A cleaning robot charges through two of these contacts in its underside, so 60,000 are needed a year. A sprung contact of the dock slides on to the outer face and passes 1 A at 24 V. The pad sits on a flat plastic platform of 23.8 × 21.4 mm, and its outer face lies 4.5 mm outside the inner surface of the floor. The charging lead comes from inside and ends in a standard 4.8 × 0.5 mm push-on receptacle to IEC 61210, near the middle of the pad's front edge. The plastic can be grooved and slotted to suit. The face meets household dust and damp mopped floors, and a dock that the robot may approach a few millimetres off line.

The receptacle settles the sheet: 0.5 mm brass lets the terminal tab and the contact face be one piece, with no joint to solder. C260 folds well, and nickel plating keeps the face from tarnishing. At 60,000 a year it is blanked and folded from strip.

The face is 19.4 × 17 mm, which fills most of the platform and forgives a crooked approach. All four edges fold down 2 mm, with an outside radius of 1 mm, so the dock's contact rides up a rounded edge and the skirts locate the pad in a groove. They do not hold it there, and the receptacle is pushed on from inside with some tens of newtons, which drives the pad outward. So the plate is degreased and glued to the platform with two-part epoxy, which stands damp floors. The glue goes on the middle of the platform only, so that none runs on to the tab and insulates it. Once it has set, the receptacle goes on with a block held against the pad's face, which takes the push in place of the glue. The skirts stop 2 mm short of the corners, so the folds never meet. The front skirt runs on as the tab, 4.8 mm wide and ending 12 mm below the face, which leaves 7.5 mm inside the floor. Its tip is chamfered by 0.9 mm, and a 1.4 mm hole takes the receptacle's detent. One ampere through 2.4 mm² is a light load.

The part in CadQuery (millimetres):

```python
"""Charging pad. A plate with four skirts folded toward -z; the front one runs on as the terminal tab.

The origin is the middle of the outer face, 4.5 outside the inner surface of the floor; +z points out of the robot's underside, +y to the front.
The inner face of the plate is glued to the platform; the skirts only locate it.
"""

import cadquery as cq

PAD_W = 19.4
PAD_L = 17
PAD_T = 0.5
PAD_SKIRT, PAD_TAB, PAD_TAB_W, PAD_NOTCH = 2, 12, 4.8, 2
PAD_DETENT, PAD_DETENT_AT, PAD_LEAD_IN = 1.4, 3.4, 0.9  # IEC 61210 tab 4.8 x 0.5


def folded(span, wide):
    base = cq.Workplane("XY", origin=(0, 0, -PAD_SKIRT))
    outer = base.box(span, wide, PAD_SKIRT, centered=(True, True, False)).edges("|Y and >Z").fillet(2 * PAD_T)
    inner = (
        base.box(span - 2 * PAD_T, wide, PAD_SKIRT - PAD_T, centered=(True, True, False))
        .edges("|Y and >Z")
        .fillet(PAD_T)
    )
    return outer.cut(inner)


pad = folded(PAD_W, PAD_L - 2 * PAD_NOTCH).union(
    folded(PAD_L, PAD_W - 2 * PAD_NOTCH).rotate((0, 0, 0), (0, 0, 1), 90)
)

half = PAD_TAB_W / 2
blade = [(half, -PAD_SKIRT), (half, PAD_LEAD_IN - PAD_TAB), (half - PAD_LEAD_IN, -PAD_TAB)]
tab = (
    cq.Workplane("XZ", origin=(0, PAD_L / 2, 0))
    .polyline(blade + [(-x, z) for x, z in blade[::-1]])
    .close()
    .moveTo(0, PAD_DETENT_AT - PAD_TAB)
    .circle(PAD_DETENT / 2)
    .extrude(PAD_T)
)

result = pad.union(tab)
```
